Needed: the front bearing carrier for a gripper's turning shaft, 20 a year. Measure z forward from the shoulder on the end of the wrist housing.

The housing is titanium, 100 mm across, with a pilot of 72.94 that stands 2.5 high. Six 6.6 mm holes on an 84 circle run back through it to M6 threads that start at z = −80.5.

The shaft is 60 mm up to z = 24, where it becomes a hexagon. It has a 70 mm collar from 3.5 to 6.5, with a 72 mm thrust washer in front that must bear on your part at z = 7.5. A pressed bush, 60 × 65 × 10, carries the shaft, and a rotary seal of 2.5 mm section keeps the sea out.

Loads: 4.6 kN sideways, 1.2 kN along the shaft. The space behind the seal is filled with oil at 0.3 bar over the sea. The joint with the housing has no gasket, and its faces are laid in flange sealant. Stay within the housing's 100 mm. On one side, midway between two of the six holes, a bridge lies 44 mm from the axis and overhangs your part up to z = 3.5.

The loads are light: the bush sees 4,600/(60 × 10) = 8 MPa. So the part can be grade 5 titanium, like the housing, and be trimmed for weight. It is turned first, then milled outside.

The inside is a stack in the order of the shaft. A 73 mm bore fits over the housing's pilot and gives the thrust washer room. At 7.5 its floor takes the washer. Then comes the 65 mm seat for the bush, and near the front a groove for the seal, 3.3 wide, with its floor at 64 mm. The front face is at 23, so the seal stays on the round part of the shaft.

Six long M6 screws clamp the part through the housing. Their heads sit at z = 11.5, in lobes of 7.5 mm radius. Between the lobes the body is cut back to 80 mm. This also clears the bridge, toward which the lobes reach 42 × cos 30° + 7.5 = 43.9 mm. From z = 16.5 only a 70 mm neck goes on, which leaves a key free access.

The part in FreeCAD (millimetres):

```python
"""Roll nose. Holds the shaft's front bush and sea seal. The housing's shoulder, the brief's z = 0, is at z = 146.5 here."""

import math
import FreeCAD as App
import Part
from FreeCAD import Vector

LEAD_IN = 0.5
M6_CLEAR, M6_COUNTERBORE = 6.6, 11
JOURNAL = 60
BUSH_D = 65
WASHER_D = 72
ROLL_R = 50
ROLL_TO = 149
NOSE_TO = 163
NECK_TO = 171.5
TIE_CIRCLE = 42
TIE_SEAT = 158
LOBE_R = 7.5
LOBE_ROOT = 40
LOBE_BLEND = 4.5
NOSE_PILOT = 2.5
NOSE_BUSH, NOSE_BUSH_LENGTH, NOSE_SEAL = 154, 10, 166.8
Z = Vector(0, 0, 1)
NOSE_FROM = ROLL_TO - NOSE_PILOT


def polar(radius, angle, z=0):
    return Vector(radius * math.cos(math.radians(angle)), radius * math.sin(math.radians(angle)), z)


TIE_ANGLES = [30 + 60 * k for k in range(6)]


def turned(section):
    """Revolves a half section of (radius, height) about the z axis."""
    points = [Vector(radius, 0, height) for radius, height in section]
    return Part.Face(Part.makePolygon(points + points[:1])).revolve(Vector(0, 0, 0), Z, 360)


def groove(radius, floor, middle, width):
    """The corners of a square groove in a half section, with rising height."""
    return [(radius, middle - width / 2), (floor, middle - width / 2), (floor, middle + width / 2), (radius, middle + width / 2)]


def blend(angle, spot):
    """The ends and the middle of the blend at angle, from the lobe at spot to the root circle."""
    centre = polar(LOBE_ROOT + LOBE_BLEND, angle)
    on_lobe = spot + (centre - spot) * (LOBE_R / (LOBE_R + LOBE_BLEND))
    on_root = polar(LOBE_ROOT, angle)
    way = (on_lobe - centre) + (on_root - centre)
    return on_lobe, centre + way * (LOBE_BLEND / way.Length), on_root


def lobed_outline():
    """Each lobe takes a tie bolt."""
    # angle between a lobe's centre and the centres of its blends, by the law of cosines
    reach = LOBE_ROOT + LOBE_BLEND
    swing = math.degrees(math.acos((reach ** 2 + TIE_CIRCLE ** 2 - (LOBE_R + LOBE_BLEND) ** 2) / (2 * reach * TIE_CIRCLE)))
    edges = []
    for angle in TIE_ANGLES:
        spot = polar(TIE_CIRCLE, angle)
        lobe_start, middle_in, root_in = blend(angle - swing, spot)
        lobe_end, middle_out, root_out = blend(angle + swing, spot)
        edges += [Part.Arc(root_in, middle_in, lobe_start).toShape(),
                  Part.Arc(lobe_start, polar(TIE_CIRCLE + LOBE_R, angle), lobe_end).toShape(),
                  Part.Arc(lobe_end, middle_out, root_out).toShape(),
                  Part.Arc(root_out, polar(LOBE_ROOT, angle + 30), polar(LOBE_ROOT, angle + 60 - swing)).toShape()]
    return Part.Face(Part.Wire(edges))


def nose_section():
    land, room, floor = JOURNAL / 2 + 0.15, WASHER_D / 2 + 0.5, NOSE_BUSH + NOSE_BUSH_LENGTH + 0.2
    return [(room + 0.3, NOSE_FROM), (ROLL_R, NOSE_FROM), (ROLL_R, NOSE_TO), (35, NOSE_TO), (35, NECK_TO - 3), (34, NECK_TO - 2), (land, NECK_TO - 2),
            *groove(land, JOURNAL / 2 + 2, NOSE_SEAL, 3.3)[::-1], (land, floor), (BUSH_D / 2, floor),
            (BUSH_D / 2, NOSE_BUSH + LEAD_IN), (BUSH_D / 2 + LEAD_IN, NOSE_BUSH), (room, NOSE_BUSH), (room, NOSE_FROM + 0.3)]


nose = turned(nose_section())
lobes = lobed_outline().translated(Z * NOSE_FROM).extrude(Z * (NECK_TO - NOSE_FROM))
nose = nose.common(lobes)

# clearance holes for the tie bolts, counterbored down to their seats
for angle in TIE_ANGLES:
    nose = nose.cut(Part.makeCylinder(M6_CLEAR / 2, NECK_TO - NOSE_FROM, polar(TIE_CIRCLE, angle, NOSE_FROM)))
    nose = nose.cut(Part.makeCylinder(M6_COUNTERBORE / 2, NECK_TO - TIE_SEAT, polar(TIE_CIRCLE, angle, TIE_SEAT)))

result = nose.removeSplitter()
Part.show(result)
```
